In a two-stage scissor lift table for 350 kg, the ram raises the load through a pair of arms, 4,000 a year, each 700 mm between its end pivots. Along the arm from its centre pivot, forward positive, it joins a 40 mm cross tube at -350, a 45 mm pivot boss at 0, a 40 mm spigot of the ram's cross tube at 255 and 10 mm above the pivot line, and a 23 mm bush on the base pivot at 350. At lift-off each arm bends by 2,200 Nm just behind the ram tube and 1,100 Nm at the centre, and the rear tube pulls with 19 kN; half as much again must leave it straight, while the folded neighbours leave 35 mm above the pivot line at the rear, 40 mm at the centre and 50 mm near the ram tube, and 45 mm below it towards the rear.

Bending peaks beside the ram tube, so the arm is deepest towards the front. There it is 70 mm deep in 15 mm S355: 2,200,000 / (15 x 70² / 6) = 180 MPa, or 270 MPa at 1.5 times the load, below the 355 MPa yield.

The folded stack decides the outline. The upper edge climbs from the rear end to a corner 46 mm above the pivot line at 275 mm, following the room under the next arm. The lower edge is deepest at the rear, 41 mm down, and rises forward. So the arm is about 67 mm deep at the centre, where the 45 mm hole leaves about 11 mm above and below. That section takes 1,100 Nm and the 19 kN pull at about 200 MPa even without help from the boss.

The rear eye has a 27 mm radius, which leaves a 7 mm rim round the tube: 19,000 / (2 x 7 x 15) = 90 MPa. The front end has 11.5 mm round the bush.

The profile is laser-cut. The front bush seat is reamed after welding, in line with the opposite arm's.

The part in CadQuery (millimetres):

```python
"""Lower inner arm."""

from math import acos, atan2, cos, hypot, sin
import cadquery as cq

HEAVY_BAR = 15
BUSH = 23
ARM = 700
HALF = ARM / 2
TUBE_D = 40
TUBE_EYE_R = 27
ARM_R = 19
FOOT_R = 23
LOWER_INNER_EDGE = [(-HALF, 0, ARM_R), (-277, -41, 0), (HALF, 0, FOOT_R), (275, 46, 0)]
CENTRE_BOSS_D = 45
RAM_TUBE_AT = (255, 10)
RAM_TUBE_SPIGOT = 40


def belt(*discs):
    """The outline stretched round discs (x, y, radius), taken anticlockwise; radius 0 is a corner."""
    spans = []
    for (x, y, r), (u, v, s) in zip(discs, discs[1:] + discs[:1]):
        out = atan2(v - y, u - x) - acos((r - s) / hypot(u - x, v - y))
        start = (x + r * cos(out), y + r * sin(out))
        end = (u + s * cos(out), v + s * sin(out))
        spans.append((start, end, s))
    outline = cq.Workplane("XY").moveTo(*spans[0][0])
    for (_, end, radius), (onward, _, _) in zip(spans, spans[1:] + spans[:1]):
        outline = outline.lineTo(*end)
        if radius:
            outline = outline.tangentArcPoint(onward, relative=False)
    return outline.close()


def arm(edge, thickness, holes, *eyes):
    """Eyes are (along, radius); holes are (x, y, diameter)."""
    piece = belt(*edge).extrude(thickness / 2, both=True)
    for along, radius in eyes:
        piece = piece.union(
            cq.Workplane("XY").center(along, 0).circle(radius).extrude(thickness / 2, both=True)
        )
    for x, y, d in holes:
        piece = piece.cut(
            cq.Workplane("XY").center(x, y).circle(d / 2).extrude(thickness, both=True)
        )
    return piece


holes = [(-HALF, 0, TUBE_D), (0, 0, CENTRE_BOSS_D), (*RAM_TUBE_AT, RAM_TUBE_SPIGOT), (HALF, 0, BUSH)]

result = arm(LOWER_INNER_EDGE, HEAVY_BAR, holes, (-HALF, TUBE_EYE_R))
```
